Four a year, please, of the piece that carries a rover's rocker shaft at the side of its chassis, and the pins that limit the rocker's swing.

Origin: the shaft's axis at the chassis side face; x outward, y along the rover, z up.
- Chassis wall: z -23 to -7, M4 threads at y ±8, z -16; holes of 5.03 mm at y ±16.57, z -18.8, 5 deep.
- Bearing 10 x 22 x 6, at x 0 to 6. A 13.5 mm spacer turns with the shaft beyond it.
- Two hardened pins, 5 x 26, in line with the 5.03 holes. Each must stand out to x 22. An 8 mm polyurethane sleeve on it stops the rocker's underside, 8 mm below the shaft's axis, at 20 degrees of swing.
- The rocker swings from x 13 outward.

A rocker on its stop loads one pin with 515 N at x 17.5, and the bearing then takes about 650 N upward. Sand and showers.

The shaft's axis lies 7 mm above the chassis wall, so the bearing needs a plate that stands up from it: 48 x 39 mm and 8 thick. That leaves 5 mm to the swinging rocker. 6061 is enough for these loads, and it is milled from flat stock.

The bearing goes in from the chassis side, 6 deep, against a 2 mm lip. The lip's 18 mm opening clears the spacer. It also lets sand and water reach the bearing, as does the open back above the chassis wall, so the bearing is a 6900-2RS, the type with rubber seals on both sides. It has the same size as the open one.

The pins are pressed into 4.98 holes right through the plate and reach 4 mm into the chassis. So they also locate the plate, and their ends in the chassis keep them from tipping under the stop's 515 N, which the plate carries. Plate and chassis must agree for that, hence a position zone of 0.04 on these holes. That zone is not enough by itself: the spacing of the two pairs can differ by 0.08, and pins in two round 5.03 holes take up 0.03 at most, so they might not go in. The chassis's designer is therefore asked to make one of the two holes on each side a slot, 5.03 high and 5.2 long in y, which gives its pin 0.1 either way. The slot still holds that pin in height. Along y the plate alone holds it, against 515 x sin 20° = 176 N, which presses on the edge of its hole with about 50 MPa; 6061-T6 yields at about 275. The plate's own holes stay round, to grip the pins. The two M4 heads are sunk 4.4 mm, out of the rocker's way, with nearly 3 mm of metal left beside the bearing.

CAD program (CadQuery, mm):

```python
"""Pivot plate. Here x runs along the rover, y up and z outward; the shaft's axis is at x = y = 0, and the chassis side face at z = 137."""

import math

import cadquery as cq

PIVOT_Z = 172
ROCKER_SWING = 20
SIDES = (1, -1)
LEAD = 0.3  # lead-in chamfer of seats and shaft ends
TIGHT = 0.02  # a seat is so much under a bearing or a dowel that is pressed in
CLEAR = {2: 2.4, 2.5: 2.9, 3: 3.4, 4: 4.5}
COUNTERBORE = {3: (6.5, 3.2), 4: (8, 4.4)}
PIVOT_BEARING = (10, 22, 6)  # 6900-2RS: sealed on both sides, as sand and water reach both
ROCKER_LAND = 8
BUFFER_D = 8
BUFFER_ARM = 22
DOWEL_D = 5
PIVOT_PLATE_T, PIVOT_PLATE_W, PIVOT_PLATE_TOP, PIVOT_LIP_D, PIVOT_SCREW = 8, 48, 16, 18, (8, -16)
CHASSIS_Z = 149
CHASSIS_HALF = 137

swing = math.radians(-ROCKER_SWING)
buffer_drop = -ROCKER_LAND - BUFFER_D / 2
BUFFER_Y = BUFFER_ARM * math.cos(swing) - buffer_drop * math.sin(swing)
BUFFER_Z = BUFFER_ARM * math.sin(swing) + buffer_drop * math.cos(swing)
PIVOT_FACE = CHASSIS_HALF + PIVOT_PLATE_T
PIVOT_SCREWS = [(side * PIVOT_SCREW[0], PIVOT_SCREW[1]) for side in SIDES]
PIVOT_DOWELS = [(side * BUFFER_Y, BUFFER_Z) for side in SIDES]

foot = CHASSIS_Z - PIVOT_Z
plate = (
    cq.Workplane("XY", origin=(0, foot, CHASSIS_HALF))
    .box(PIVOT_PLATE_W, PIVOT_PLATE_TOP - foot, PIVOT_PLATE_T, centered=(True, False, False))
    .edges("|Z")
    .fillet(2)
    .faces("<Z")
    .workplane(origin=(0, 0, CHASSIS_HALF))
    .cboreHole(PIVOT_LIP_D, *PIVOT_BEARING[1:])
    .faces("<Z")
    .edges(cq.selectors.RadiusNthSelector(-1))
    .chamfer(LEAD)
)

# For ISO 4762 cap screws.
plate = (
    plate.faces(">Z")
    .workplane(origin=(0, 0, PIVOT_FACE))
    .pushPoints(PIVOT_SCREWS)
    .cboreHole(CLEAR[4], *COUNTERBORE[4])
    .pushPoints(PIVOT_DOWELS)
    .hole(DOWEL_D - TIGHT)
)

result = plate
```
